This part holds a wing's membrane, 0.002 mm thick, in shape while the wing flaps at 330 Hz and pitches 70° each way on a film hinge.

Origin: root end of the pitch axis, x to the tip, distances downward from the axis. The hinge film flexes freely down to 0.4 mm and is bonded to your part below that. The membrane covers x = 0 to 14 mm and reaches 5.65 mm down at its deepest, with a curved trailing edge. A backing skin and the film core stiffen your part from behind, but only down to 1.0 mm over most of the span.

Lift is 4 mN, centred at x = 8.68 mm, and the hinge puts up to 0.07 N mm into the blade. The blade swings about the axis, so mass far below it spoils the pitching: the whole blade may have 5 mg mm² of inertia. We build 80 wings a year.

Since inertia grows with the square of the distance from the axis, I keep material near the hinge and leave the trailing edge without a rim. A 0.15 mm spar runs along the hinge film, from 0.4 to 0.55 mm below the axis. Three ribs slope from it at 45° toward the tip and spread the membrane.

The ribs are 0.15 mm wide. If the middle one takes half the hinge torque, its slope raises the bending moment to 0.035 / sin 45° = 0.0495 N mm, and its stress beyond the backing is at most 0.0495 / (0.15 × 0.07² / 6) = 400 MPa. So the sheet is 0.07 mm high-modulus carbon fibre laminate, with its outer plies along the ribs and the middle ply along the spar.

The root rib first drops steeply to a knee 1.8 mm down, then turns to 45°. Radii of 0.45 mm blend the other two ribs into the spar on their root side, and 0.1 mm radii fill the sharp corners opposite.

The frame is laser-cut in one piece; whether the heat leaves such narrow ribs sound needs a trial cut.

The part in build123d (millimetres):

```python
"""Wing frame: a spar whose three ribs carry the membrane. Drawn flat in XY: down from the pitch axis is -Y, and Z = 0 is the middle of the sheet."""

from math import radians, sin
from build123d import *

WING_T = 0.07
CORNER_R = 0.1
WING_L, WING_CHORD = 14.0, 5.65
HINGE_GAP = 0.8
SPAR_W, VEIN_W = 0.15, 0.15
SPAR_Z = HINGE_GAP / 2 + SPAR_W
VEIN_ANGLE, VEIN_FILLET = 45, 0.45
ROOT_VEIN_W, KNEE, ROOT_VEIN_L = 0.3, (0.15, -1.8), 4.8
VEINS = (((3.85, -SPAR_Z), 6.85), ((10.1, -SPAR_Z), 3.55))  # start, length
TIP_STUB = 0.35
BAY_Z = WING_CHORD + 0.5  # the bays between the ribs are cut to here, past the trailing edge


def along_vein(start, length):
    return Vector(start) + Vector(length, 0).rotate(Axis.Z, -VEIN_ANGLE)


def blade(top):
    """The wing's outline from that height down."""
    root_tip, middle_tip, outer_tip = (along_vein(*vein) for vein in ((KNEE, ROOT_VEIN_L), *VEINS))
    stub = (WING_L, -SPAR_Z - TIP_STUB)
    with BuildSketch(mode=Mode.PRIVATE) as outline:
        with BuildLine():
            Polyline(stub, (WING_L, top), (0, top), (0, -SPAR_Z), KNEE, root_tip)
            ThreePointArc(root_tip, ((root_tip.X + middle_tip.X) / 2, -WING_CHORD), middle_tip)
            ThreePointArc(middle_tip, outer_tip, stub)
        make_face()
    return outline.sketch


def wing_bays():
    """The three openings between the ribs, blended into the spar."""
    width = Vector(VEIN_W / sin(radians(VEIN_ANGLE)), 0)
    root, knee, tip = Vector(ROOT_VEIN_W, -SPAR_Z), Vector(KNEE) + width, Vector(WING_L - ROOT_VEIN_W, -SPAR_Z)
    middle, outer = (Vector(start) for start, _ in VEINS)
    stub = Vector(WING_L - VEIN_W, -SPAR_Z - TIP_STUB)

    def foot(start):
        return along_vein(start, (BAY_Z + start.Y) / sin(radians(VEIN_ANGLE)))

    with BuildSketch(mode=Mode.PRIVATE) as bays:
        Polygon(root, knee, foot(knee), foot(middle), middle, align=None)
        Polygon(middle + width, foot(middle + width), foot(outer), outer, align=None)
        Polygon(outer + width, foot(outer + width), (foot(outer + width).X, stub.Y), stub, tip, align=None)
        fillet([bays.vertices().sort_by_distance(corner)[0] for corner in (root, middle, outer, tip)], VEIN_FILLET)
        fillet([bays.vertices().sort_by_distance(corner + width)[0] for corner in (middle, outer)], CORNER_R)
    return bays.sketch


with BuildPart() as frame:
    with BuildSketch():
        add(blade(-HINGE_GAP / 2))
        add(wing_bays(), mode=Mode.SUBTRACT)
    extrude(amount=WING_T / 2, both=True)

result = frame.part
```
